- The moving floor of a candle socket. It lifts the candle as it burns and finally brings out the stub.
- It slides in a smooth brass bore of 22.4 mm.
- Candles 21 to 22.2 mm thick stand on it; some have tapered ends.
- Below, it sits on a flat steel strip, 8 mm wide and 0.5 mm thick, with a 2.7 mm hole on the bore's axis. The strip's top face is the datum.
- At the top of the travel the socket's mouth is 7.2 mm above that face. The piston should come up level with the mouth but not stand proud.
- Load: 1.5 N downward from the candle.
- Molten wax reaches it at the end of a burn. As little as possible should get past, and it should clear old wax from the bore as it moves.
- 20,000 needed each year, out of sight.

The last of the candle melts on this part, so it is an upright cup. It is drawn in one stroke from 0.8 mm brass C260 sheet, then trimmed and pierced.

Its outside is 22.1 mm. The 0.3 mm of play lets it slide, while the round wall scrapes the bore and leaves wax only a narrow way past. The rim's inside diameter is 20.5 mm, so even a 21 mm candle stands on the rim, and a tapered end drops into the cup.

At 7 mm deep, the rim stops 0.2 mm below the mouth. The cup holds about 330 mm² x 6.2 mm = 2 ml of melt.

The corner has a 1.6 mm inside radius, two thicknesses, for the draw. It leaves a flat underside about 17 mm across to sit on the strip. A central 2.7 mm hole takes a 2.5 mm rivet.

The part in FreeCAD (millimetres):

```python
"""Piston."""

import FreeCAD as App
import Part
from FreeCAD import Vector

SHEET = 0.8  # thickness of the brass
BORE = 22.4  # the drawn tube's own; socket for the standard 7/8 inch (22.2) taper candle
RIVET_HOLE = 2.7
PISTON_D, PISTON_L, PISTON_BEND = BORE - 0.3, 7, 1.6


def round_bottom(cylinder, radius):
    edge = min(cylinder.Edges, key=lambda e: e.CenterOfMass.z)
    return cylinder.makeFillet(radius, [edge])


outside = round_bottom(Part.makeCylinder(PISTON_D / 2, PISTON_L), PISTON_BEND + SHEET)
inside = round_bottom(
    Part.makeCylinder(PISTON_D / 2 - SHEET, PISTON_L, Vector(0, 0, SHEET)), PISTON_BEND
)
rivet_hole = Part.makeCylinder(RIVET_HOLE / 2, PISTON_L, Vector(0, 0, -1))

piston = outside.cut(inside).cut(rivet_hole)

result = piston
Part.show(result)
```
